- Outer skin of the left-hand door of a kitchen cupboard, 600 a year. It stands between like units and must open 90° without touching them while their doors are shut.
- Datum: hinge pin axis for width and depth; top of the lower bush flange for height.
- Pins: 8 mm, in flanged bushes with 10 mm bodies, one at the bottom and one at the top. The underside of the upper bush flange can lie at 413.8 mm at most.
- The neighbouring unit begins 13 mm outside the axis. The other door's edge is 389 mm inside it.
- A black hood handle with 2.5 mm walls sits on the face, 22 mm proud, held by 4.2 mm screws at 87 and 287 mm from the axis, 340 mm up. Its lower lip is 287 to 306 mm up. Fingers reach in behind it and pull with about 27 N.
- A liner with a 24 mm rim closes the back. The rim has holes for 3.2 mm rivets at 37, 187 and 337 mm, 7 mm behind the axis.
- Wiped daily with wet cloths and detergent.

Fingers need more depth than the 22 mm hood gives, so the face has a recess 16 mm deep below it. With a 2.5 mm hood wall, that makes about 35 mm. The recess walls slope 19 mm over those 16 mm, so the sheet can be pressed without a steep draw.

The skin is 1 mm 304: a notched laser blank, pressed, with four edges folded back 34 mm. The notches let the edges fold without being drawn; the corner seams are then welded and dressed.

Face and outer edge both lie 11 mm from the pin. A square corner would swing at 15.6 mm and strike the neighbour at 13. Rounded to 8 mm, it swings at 12.2 mm. The other edges have 3 mm radii.

The height of 413 mm leaves 0.8 mm of play at the upper bush. The 396 mm width leaves 4 mm to the other door.

The model, in CadQuery:

```python
"""Left door, seen from the front: x runs right from its middle, y up from its lower edge, z out from its face.

The hinge pin axis is at x = -187, z = -11; the lower edge rests on the lower bush flange.
"""

from math import atan, cos, degrees, radians, tan
import cadquery as cq

DOOR_T = 1
ST_CLEAR = 4.8
DOOR_W, DOOR_H, DOOR_D, DOOR_X, DOOR_Y, DOOR_R, HINGE_EDGE_R = 396, 413, 34, 200, 67, 3, 8
RECESS_LOW, RECESS_HALF, RECESS_LEAN, RECESS_DEEP, RECESS_WALL, RECESS_R = 76, 63, 11.5, 16, 19, 24  # to its corners' centres
RECESS_TOP = 306
RIDGE = 338
HANDLE_SCREWS = [(x, RIDGE + 2) for x in (-100, 100)]
RIVET_XS, RIVET_BACK, RIVET_D = (-150, 0, 150), 18, 3.2
PIVOT_X = 387
PIVOT_Y = 78
BUSH_D = 10


def door_form(under, hand):
    """All that lies behind the door's face, or behind a surface so far under it."""
    slope = atan(RECESS_WALL / RECESS_DEEP)
    half = RECESS_HALF + (RECESS_TOP - RECESS_LOW) * tan(radians(RECESS_LEAN))
    recess = (
        cq.Workplane("XY", origin=(0, 0, under))
        .polyline([(-RECESS_HALF, RECESS_LOW), (RECESS_HALF, RECESS_LOW), (half, RECESS_TOP), (-half, RECESS_TOP)])
        .close()
        .offset2D(RECESS_R + under * (1 / cos(slope) - tan(slope)))
        .extrude(RECESS_DEEP, taper=degrees(slope))
        .faces(">Z")
        .edges()
        .fillet(4 + under)
        .rotate((0, 0, 0), (0, 1, 0), 180)
    )
    form = (
        cq.Workplane("XY", origin=(0, DOOR_H / 2, -DOOR_D))
        .box(DOOR_W - 2 * under, DOOR_H - 2 * under, DOOR_D - under, centered=(True, True, False))
        .faces(">Z")
        .edges(">X" if hand > 0 else "<X")
        .fillet(HINGE_EDGE_R - under)
    )
    free_edge = "<X" if hand > 0 else ">X"
    form = form.faces(f"|Y or {free_edge}").edges("not <Z").fillet(DOOR_R - under).cut(recess)
    mouth = form.faces(">Z").val().innerWires()[0].Edges()
    return form.newObject(mouth).fillet(5 - under)


def door_holes(hand):
    """Rivet and pivot holes in a door's upper and lower edges: x, z, diameter."""
    return [(x, -RIVET_BACK, RIVET_D + 0.1) for x in RIVET_XS] + [(hand * (PIVOT_X - DOOR_X), DOOR_Y - PIVOT_Y, BUSH_D)]


hand = -1

# Drawn with its four corner seams TIG welded and dressed
skin = door_form(0, hand).cut(door_form(DOOR_T, hand))
skin = skin.cut(
    cq.Workplane("XY").pushPoints(HANDLE_SCREWS).circle(ST_CLEAR / 2).extrude(2 * DOOR_T, both=True)
)
for x, z, d in door_holes(hand):
    for y in (0, DOOR_H):
        skin = skin.cut(
            cq.Workplane("XZ", origin=(x, y, z)).circle(d / 2).extrude(2 * DOOR_T, both=True)
        )

result = skin
```
